Each roller of a pool robot is a PVC tube that turns on a fixed 12 mm axle. We need the end piece that carries the tube on its bush and takes the drive in. One design should serve both ends of the roller: eight per robot, 80,000 a year.

Put z = 0 at the piece's outer face, with z pointing into the tube.
- Tube: 63 mm outside, bored to 58.4 mm for 17 mm from its end, which lies at z = 7.
- Bush: acetal, 14 mm outside, reaching 14 mm in; its 20 mm flange, 1 mm thick, lies on z = 0.
- Drive pulley: six radial keys, 2.2 mm thick, from 13 to 24 mm radius, reaching in to z = 4.

The torque peaks at 4.4 N m. Set down full of water, the robot puts 50 N on a roller. All of it runs flooded, in chlorinated or salt water.

PVC suits because it bonds to the PVC tube with the same cement. At 80,000 a year it is moulded, parted in the flange.

The flange is 70 mm across and 3 mm thick. The tube's end has to lie 7 mm in, and a solid flange of that thickness would sink, so twelve ribs 4 mm high carry the tube. A spigot of 58.3 mm, about 2 mm thick, reaches 16 mm into the bore and stops 1 mm short of its shoulder. The twelve corners where the ribs' tops meet the spigot are sharp: a 0.6 mm fillet there would catch the sharp edge of the bore and hold the tube about 0.3 mm off the ribs. The ribs' feet do have that fillet.

Six keyways, 2.7 mm wide, go right through the flange. At 4.4 N m each key presses with 4,400 / 18.5 / 6 = 40 N on 11 × 3 mm, or 1.2 MPa. They also let water into the tube.

The bush sits in a 15 mm long boss. Its seat is moulded small, because a drafted hole would grip at one end only, and then reamed to 13.95 mm for a light press. Nothing differs between the ends, so one mould serves all eight.

The model, in CadQuery:

```python
"""Roller hub. make_roller_hub has the outer face at z = 0; the result is placed in the robot, with that face at x = 6 and the axis along +x through y = -160, z = 55."""

import math
import cadquery as cq

DRAFT = 1.0
CORNER_R, ROOT_R = 1.2, 0.6  # inside corners between walls, and at the roots of ribs
AXLE_Y = 160
ROLLER_D = 110
AXLE_Z = ROLLER_D / 2
SLEEVE_IN = 13
TUBE_SEAT = 58.4
HUB_D, HUB_T, HUB_RIB, HUB_SPIGOT, KEYS = 70, 3, 4, 16, 6
BUSH_D = 14
BUSH_L = 15
BUSH_SEAT = 13.95

HUB_FACE = SLEEVE_IN - HUB_RIB - HUB_T
KEY_R = (13, 24)
SPOKE_T = 2.2


def make_roller_hub():
    """Plugs either end of a roller tube; its outer face is z = 0."""
    r, top = TUBE_SEAT / 2 - 0.05, HUB_T + HUB_RIB + HUB_SPIGOT

    def at_rib_root(edge):
        """The hollow edges round the ribs' feet, up their joints with the spigot, and round the spigot's foot."""
        mid = edge.positionAt(0.5)
        outer = HUB_D / 2 - 0.5 if abs(mid.z - HUB_T) < 0.01 else r + 0.5
        return HUB_T - 0.1 < mid.z < HUB_T + HUB_RIB - 0.1 and r - 0.15 < math.hypot(mid.x, mid.y) < outer

    hub = (
        cq.Workplane("XZ")
        .polyline([(BUSH_D / 2 + 0.5, 0), (HUB_D / 2, 0), (HUB_D / 2, HUB_T), (r, HUB_T), (r - 0.2, top - 1), (r - 0.8, top), (r - 2.1, top), (r - 2.4, HUB_T),
                   (BUSH_D / 2 + 2.6, HUB_T), (BUSH_D / 2 + 2.4, BUSH_L), (BUSH_SEAT / 2, BUSH_L), (BUSH_SEAT / 2, 0.5)])
        .close()
        .revolve(360, (0, 0, 0), (0, 1, 0))
        .edges("%CIRCLE")
        .filter(lambda edge: abs(edge.Center().z - HUB_T) < 0.01 and edge.radius() < r - 1)
        .fillet(CORNER_R)
    )
    ribs = (
        cq.Workplane("XY", origin=(0, 0, HUB_T))
        .polarArray(HUB_D / 2 - 4.2, 90 / KEYS, 360, 2 * KEYS)
        .rect(6.6, 1.8)
        .extrude(HUB_RIB, taper=DRAFT)
    )
    hub = hub.union(ribs).edges().filter(at_rib_root).fillet(ROOT_R)  # the ribs' tops stay sharp at the spigot, so that the tube's edge sits down on them
    keyways = (
        cq.Workplane("XY")
        .polarArray(sum(KEY_R) / 2, 0, 360, KEYS)
        .rect(KEY_R[1] - KEY_R[0] + 1, SPOKE_T + 0.5)
        .extrude(HUB_T)
        .edges("|Z")
        .fillet(0.4)
    )
    return hub.cut(keyways)


axle = cq.Plane(origin=(HUB_FACE, -AXLE_Y, AXLE_Z), xDir=(0, -1, 0), normal=(1, 0, 0))
result = cq.Workplane(obj=make_roller_hub().val().moved(axle.location))
```
